A mower's cutting unit slides up and down on two upright rods, and you are designing the rod. Its foot stands in a socket 11 mm deep, held by an M4 screw from below. Its top carries a 2 mm steel plate, held by an M4 screw from above. Both screws are 10 mm long; the lower passes 3.5 mm of plastic.

Between socket and plate runs a slider 27 mm long, with 40 mm of travel. Leave 0.5 mm under it and 3.5 mm over it. Its plain bush has a bore of 8.1 mm.

The cutter weighs 7 N. When it strikes a stone, a rod may see a bending moment of 2.6 N m. The air is damp and the bushes run dry. Quantity: 40,000 a year.

The length adds up from the slide: 11 in the socket, 0.5 below, 27 of slider, 40 of travel and 3.5 above make 82 mm.

At 8 mm diameter the rod leaves the bush 0.1 mm of play. Where the drilled foot leaves its socket, the stone's blow bends it to 2,600 / (π x (8⁴ − 3.3⁴) / 256) = 53 MPa, far below what stainless steel yields at. Damp air and dry bushes rule out plain steel, whose rust would wear them. Grade 303 is chosen because it turns and taps freely.

Each end is faced, chamfered by 0.5 mm and tapped M4, 10 mm deep, with the drill going to 13 mm so that the tap has room for chips. Neither screw can reach the bottom. Both ends are the same, so the rod can't be fitted upside down. The bar's own surface is the running surface, and only the ends are machined.

The model, in build123d:

```python
"""Guide rod."""

from build123d import *

SHAFT_D = 8
ROD_L = 82
TAP_DRILL_DEPTH, TAP_DEPTH, ROD_CHAMFER = 13, 10, 0.5


def outline(points, radius=0.0, plane=Plane.XY):
    """A flat polygon on the plane, its corners rounded."""
    face = Face(Wire.make_polygon([Vector(*p) for p in points]))
    face = face.fillet_2d(radius, face.vertices()) if radius else face
    return plane * (face if face.normal_at().Z > 0 else -face)


def section(*points):
    """A half section (radius, z) to revolve."""
    return outline(points, plane=Plane.XZ)


def tapped_end(z, way):
    """The M4 hole in the end of a rod, with its drill's point."""
    return Solid.revolve(section((0, z), (2, z), (2, z + way * TAP_DEPTH), (1.65, z + way * TAP_DEPTH), (1.65, z + way * TAP_DRILL_DEPTH), (0, z + way * (TAP_DRILL_DEPTH + 1))), 360, Axis.Z)


with BuildPart() as rod:
    Cylinder(SHAFT_D / 2, ROD_L, align=(Align.CENTER, Align.CENTER, Align.MIN))
    chamfer(rod.edges().filter_by(GeomType.CIRCLE), ROD_CHAMFER)
    add([tapped_end(0, 1), tapped_end(ROD_L, -1)], mode=Mode.SUBTRACT)

result = rod.part
```
